- Carries 16 sliding vanes in a vane motor and turns its shaft: 4,400 N m, 207 bar, 300 rpm, both directions.
- Datum: axis and mid-plane.
- Plates on both sides, 76.2 apart; the rotor must float between them with about 0.1 of play.
- Track round it: lands at radius 89.15, arcs at 94. Bearings and fits let the rotor stray 0.18.
- Vanes: 4.7 thick, 17.5 high, tips following the track; 8.0 kN side load each.
- Under each vane, two spring pairs, 8 across, centred 31.55 from mid-plane. They need 22.5 of length below a 7.8 button whose underside is at radius 81 with the vane out. Neither may touch the plates.
- Shaft spline: module 1.75, 59 teeth, 25°, 106.75 outside, 98.9 root.
- 600 a year.

Vanes slide in it and plates rub on it, so this is 16MnCr5, case-hardened and ground. At radius 88.9 it clears the lands by 0.25 mm, more than the 0.18 mm it can stray. Its length is 76.1 mm.

The spline is broached right through, with lead-ins at both ends for the shaft, and leaves the rotor free to find its place between the plates.

Slots are sawn and ground to 4.8 mm. Each ends in a 6 mm hole at radius 69, where the wheel runs out and oil moves along behind the vane.

Spring pockets are milled from the faces, 9 mm wide and 11 deep. The springs' length puts their seats at radius 58.5, which leaves 4.75 mm of wall to the spline. Each seat is undercut by 1.8 mm behind a lip 2.2 mm thick. The springs are squeezed in past the lip, and it then holds them off the plate.

The model, in CadQuery:

```python
"""Rotor."""

from math import acos, cos, pi, radians, sin, tan
import cadquery as cq

STATOR_L = 76.2
SHAFT_HOLE_D = 108
HUB_MODULE = 1.75
HUB_TEETH = 59
HUB_ANGLE = 25
HUB_MINOR_D = 100
HUB_MAJOR_D = 107.5
ROTOR_R = 88.9
END_PLAY = 0.1
VANES = 16
ROTOR_L = STATOR_L - END_PLAY
SLOT_W = 4.8
ROTOR_SLOT_R = 69
ROOT_HOLE_D = 6  # ends each rotor slot: it carries the oil behind the vane, and the wheel runs out in it
POCKET_W = 9
POCKET_DEPTH = 11
POCKET_CORNER = 2.2
SEAT_W = 12.5
LIP_T, LIP_H, UNDERCUT_D, UNDERCUT_W = 2.2, 1.8, 8, 15.2
ROTOR_SEAT_R = 58.5
ROTOR_POCKET_R = 85


def spline_gap(module, teeth, angle, root_d, tip_d, length):
    """One tooth of the bore's involute spline, on the x axis; it fills a gap in the shaft's."""
    pitch_r, pressure = module * teeth / 2, radians(angle)

    def flank(r):
        roll = acos(pitch_r * cos(pressure) / r)
        half = pi * module / 2 / (2 * pitch_r) + tan(roll) - roll - tan(pressure) + pressure
        return r * cos(half), r * sin(half)

    root, middle, tip = flank(root_d / 2), flank(pitch_r), flank(tip_d / 2 + 0.5)
    return (
        cq.Workplane("XY")
        .moveTo(*root)
        .threePointArc(middle, tip)
        .lineTo(tip[0], -tip[1])
        .threePointArc((middle[0], -middle[1]), (root[0], -root[1]))
        .close()
        .extrude(length)
    )


def spring_pockets(seat_r, end_r):
    """The springs' pockets in the upper end; the cutter runs across at the seat to leave it flat."""
    floor = (0, 0, ROTOR_L / 2 - POCKET_DEPTH)
    pockets = (
        cq.Workplane("XY", origin=floor)
        .polarArray((seat_r + end_r) / 2, 0, 360, VANES)
        .rect(end_r - seat_r, POCKET_W)
        .extrude(POCKET_DEPTH)
        .edges("|Z")
        .fillet(POCKET_CORNER)
    )
    seats = (
        cq.Workplane("XY", origin=floor)
        .polarArray(seat_r + POCKET_CORNER, 0, 360, VANES)
        .slot2D(SEAT_W, 2 * POCKET_CORNER, 90)
        .extrude(POCKET_DEPTH)
    )
    # the seats, under their lips
    undercuts = (
        cq.Workplane("XY", origin=floor)
        .polarArray(ROTOR_SEAT_R + UNDERCUT_D / 2, 0, 360, VANES)
        .slot2D(UNDERCUT_W, UNDERCUT_D, 90)
        .extrude(POCKET_DEPTH - LIP_T)
    )
    return pockets.union(seats).union(undercuts)


BOTTOM = (0, 0, -ROTOR_L / 2)

gap = spline_gap(HUB_MODULE, HUB_TEETH, HUB_ANGLE, HUB_MINOR_D, HUB_MAJOR_D, ROTOR_L).val()
spline = (
    cq.Workplane("XY", origin=BOTTOM)
    .polarArray(0, 0, 360, HUB_TEETH)
    .eachpoint(lambda loc: gap.moved(loc), useLocalCoordinates=True)
)
root_holes = (
    cq.Workplane("XY", origin=BOTTOM)
    .polarArray(ROTOR_SLOT_R, 0, 360, VANES)
    .circle(ROOT_HOLE_D / 2)
    .extrude(ROTOR_L)
)
slots = (
    cq.Workplane("XY", origin=BOTTOM)
    .polarArray(ROTOR_SLOT_R + ROTOR_R / 2, 0, 360, VANES)
    .rect(ROTOR_R, SLOT_W)
    .extrude(ROTOR_L)
)
pockets = spring_pockets(ROTOR_SEAT_R + LIP_H, ROTOR_POCKET_R)

# lead-ins for the shaft
lead_in_h = (SHAFT_HOLE_D - HUB_MINOR_D) / 2 + 1
lead_in = cq.Workplane(
    obj=cq.Solid.makeCone(
        HUB_MINOR_D / 2 - 1, SHAFT_HOLE_D / 2, lead_in_h, cq.Vector(0, 0, ROTOR_L / 2 - lead_in_h)
    )
)

rotor = (
    cq.Workplane("XY", origin=BOTTOM)
    .circle(ROTOR_R)
    .circle(HUB_MAJOR_D / 2)
    .extrude(ROTOR_L)
    .union(spline)
    .cut(root_holes)
    .cut(slots)
    .cut(pockets)
    .cut(pockets.mirror("XY"))
    .cut(lead_in)
    .cut(lead_in.mirror("XY"))
)

result = rotor
```
